A small mains transformer hums at 100 Hz and must not pass this on to its plastic case. Something soft has to lie between the two.
- The core's back face is 16.5 mm wide and 40 mm high.
- The case carries it on two cross ribs, each 1.3 mm thick, 14 mm above and below the core's middle. Their seats are 16.7 mm wide at the bottom.
- Two plastic forks in the cover, opposite the ribs, bear on the core's front and press it back as the case is screwed shut.
- With the case screwed shut, 2.5 mm remain between core and ribs. This may vary by a few tenths, and the core must never be loose.
- The part has to stay on the core while the transformer is lowered into the case.
- The core is warm all year and may reach 90 °C in a fault.
- One per transformer, 100,000 a year.

Moulded rubber feet would need a tool and a way to hold them. A flat pad cut from self-adhesive strip needs only a steel-rule die, and it sticks to the core by itself.

EPDM stands 90 °C and years of warmth. At 40 Shore A it is soft enough for the ribs to press in.

The pad is 3 mm thick, so the 2.5 mm gap squeezes it by 0.5 mm, or 17%. If the gap grows by 0.3 mm, 0.2 mm of squeeze is left and the core is still held.

One piece 34 mm long covers both ribs and reaches more than 2 mm past each. A width of 14 mm leaves 1.25 mm of core bare on either side, so a pad stuck on slightly askew still enters the seats. The corners are rounded to 0.8 mm.

This pad softens only the core's back. With nothing more, the forks would touch the front with 0 mm of rubber between, and the hum would get into the cover there. So the transformer's designer is asked to add a front pad as a part of its own, two per transformer. It is a piece of the same 3 mm strip, 14 mm wide and 6 mm high, stuck to the core's front under each fork, and reaches more than 2 mm past the fork on either side.

The cover's designer is asked to make the forks' seats 2.5 mm deeper. This leaves 2.5 mm before the core as behind it, so both sides are squeezed by 0.5 mm and the core stays in its place.

The front has two short pieces because the keeper of the label flap hangs between the forks, only 0.5 mm before the core. In a hard fall on its front the core can squeeze the rubber that far and strike the keeper. A drop test of the closed transformer has to show that the keeper stands this.

The model below is the back pad alone.

CAD program (FreeCAD, mm):

```python
"""Core cushion. Self-adhesive rubber, 40 Shore A, which the case's two ribs press into; it takes up the core's play and damps its hum."""

import FreeCAD as App
import Part
from FreeCAD import Vector

corner_r = 0.8
cushion_w = 14
cushion_l = 34
cushion_t = 3

cushion = Part.makeBox(cushion_w, cushion_l, cushion_t, Vector(-cushion_w / 2, -cushion_l / 2, 0))
upright_edges = [e for e in cushion.Edges if abs(e.CenterOfMass.z - cushion_t / 2) < 0.001]
cushion = cushion.makeFillet(corner_r, upright_edges)

result = cushion
Part.show(result)
```
